The rear wheels of a small floor toy share one shaft. One wheel is driven; the other has to turn at its own speed in curves. Positions are measured from the middle of the track, left positive.

- Bearings: plain 2.15 mm holes, from 13.5 to 17.8 mm on the left and from -14.8 to -17.8 mm on the right.
- Gear: 1.97 mm bore, from 4.9 to 11.7 mm, fixed to the shaft.
- Left wheel: 1.97 mm bore, from 18 to 25 mm, fixed to the shaft.
- Right wheel: 2.15 mm bore, from -18 to -25 mm, free to turn, and kept on by an E-clip DIN 6799 of size 1.5.
- Tyre centres at 22.5 mm on either side.
- Load: a child's hand can put 50 N on one wheel, and the shaft must stay straight.
- Torque from gear to left wheel: 92 N mm at most, with the motor stalled; 23 N mm at 250 rpm.
- Indoor use, with some damp. 100,000 a year.

The bores set a 2 mm shaft, so strength has to come from the steel. 50 N acts 4.7 mm outside the bearing: 235 N mm on a section modulus of 0.785 mm³ gives 300 MPa. Soft wire has little left at that stress. A boron steel is soft enough to form from wire and can then be hardened to 36 HRC, which gives about three times the strength needed.

The shaft is 51.7 mm long. Its left end stops at 24.5 mm, half a millimetre inside the wheel. On the right it runs to -27.2 mm, which leaves 1.45 mm of shaft outside the clip's groove.

The groove is 0.45 mm wide and 1.5 mm in diameter, and begins 0.3 mm beyond the free wheel, so the clip does not pinch it. It lies outside the wheel, where there is no bending. Knurls under the gear and the left wheel carry the torque. Both ends have 0.2 mm chamfers to start the presses. Nickel plating deals with damp.

CAD program (CadQuery, mm):

```python
"""Axle, with +z to the left. The right wheel runs free, behind a clip.

The knurls are not drawn: z = 5.4 to 11.2 under the gear, and 18.8 to 24 under the left wheel.
"""

import cadquery as cq

PIN_D = 2
PIN_CHAMFER = 0.2
AXLE_ENDS = (-27.2, 24.5)
CLIP_GROOVE = (-25.75, -25.3)
CLIP_GROOVE_D = 1.5


def ring(d, inner, z0, z1):
    return cq.Workplane("XY", origin=(0, 0, z0)).circle(d / 2).circle(inner / 2).extrude(z1 - z0)


axle = (
    cq.Workplane("XY", origin=(0, 0, AXLE_ENDS[0]))
    .circle(PIN_D / 2)
    .extrude(AXLE_ENDS[1] - AXLE_ENDS[0])
    .edges("%CIRCLE")
    .chamfer(PIN_CHAMFER)
    .cut(ring(PIN_D + 1, CLIP_GROOVE_D, *CLIP_GROOVE))
)

result = axle
```
